This is the larger gear of the middle stage in a robot's roll drive.

Requirements:

- Mesh with a hardened 17-tooth pinion, module 1.5, 20°, 13 mm wide, at a fixed 54 mm centre distance. The pinion's teeth reach 1 mm past this gear's face at the collar, so 12 mm of the widths meet.
- Sit on a ground shaft of 12.03 mm. The seat is 15 mm long and ends at an 18 mm collar. A 4 × 4 × 10 key stands 1.5 mm out of the shaft.
- Pass 32 N m at worst, in both directions, without slipping.
- Run in oil at up to 300 rpm.
- Keep backlash small, yet never bind: the centres cannot be adjusted here.

300 pieces a year are needed.

Centres of 54 mm with module 1.5 make 72 teeth in all, so this gear has 55 and measures 85.5 mm over its tips.

Tooth bending is mild: 32 / 0.04125 = 776 N, or about 104 MPa at the root over the 12 mm that meet. Contact decides the steel. The flanks see about 860 MPa, too much for unhardened steel, so it is 16MnCr5, hobbed, case-hardened and ground.

It is a plain disc 13 mm wide. That matches the pinion, covers the 10 mm key, and gives the press fit its length without a separate hub. With the bore at 12 mm and the shaft 0.03 mm over, a smooth, unbroken seat would hold about 90 N m. The key cannot replace it: alone at 32 N m, its 6 mm of straight flank would see 32,000 / 6 / (6 × 1.5) = 590 MPa and yield. So bore and shaft must each keep within 0.005 mm of these sizes, which leaves at least 0.02 mm of interference. Pressing flattens about 0.005 mm of that in the ground surfaces, and keyway and chamfers take 15% of the seat: 90 × 0.015 / 0.03 × 0.85 = 38 N m remain.

The teeth are 0.045 mm thinner than nominal, because fixed centres need some backlash to absorb their error.

CAD program (CadQuery, mm):

```python
"""Lay wheel."""

import math
import cadquery as cq

GROUND_MID = 0.03


def polar(radius, angle):
    return radius * math.cos(math.radians(angle)), radius * math.sin(math.radians(angle))


key_width, key_height, key_sunk = 4, 4, 2.5  # DIN 6885
module, teeth, start, end, thinned = 1.5, 55, 10, 23, GROUND_MID
WHEEL_BORE = 12
tip = module * (teeth + 2)


def half_tooth(radius):
    """Half the angle that a 20 degree involute tooth takes at a radius."""
    pressure = math.radians(20)
    roll = math.acos(module * teeth / 2 * math.cos(pressure) / radius)
    return math.degrees((math.pi / 2 - thinned) / teeth + math.tan(pressure) - pressure - math.tan(roll) + roll)


def flank(tooth, way, radius):
    return polar(radius, tooth * 360 / teeth + way * half_tooth(radius))


def toothed():
    """Involute teeth, the first centred on +x."""
    root, outside = module * (teeth / 2 - 1.25), module * (teeth / 2 + 1.1)
    middle = root + (outside - root) * 0.45
    outline = cq.Workplane("XY", origin=(0, 0, start)).moveTo(*flank(0, -1, root))
    for k in range(teeth):
        outline = (
            outline.threePointArc(flank(k, -1, middle), flank(k, -1, outside))
            .lineTo(*flank(k, 1, outside))
            .threePointArc(flank(k, 1, middle), flank(k, 1, root))
            .lineTo(*flank((k + 1) % teeth, -1, root))
        )
    return outline.close().extrude(end - start)


keyway_reach = WHEEL_BORE / 2 + key_height - key_sunk + 0.2

blank = (
    cq.Workplane("XY", origin=(0, 0, start))
    .circle(tip / 2)
    .circle(WHEEL_BORE / 2)
    .extrude(end - start)
    .edges("%CIRCLE")
    .chamfer(0.3)
)
keyway = (
    cq.Workplane("XY", origin=(0, 0, start))
    .center(keyway_reach / 2, 0)
    .rect(keyway_reach, key_width)
    .extrude(end - start)
)

result = blank.cut(keyway).intersect(toothed())
```
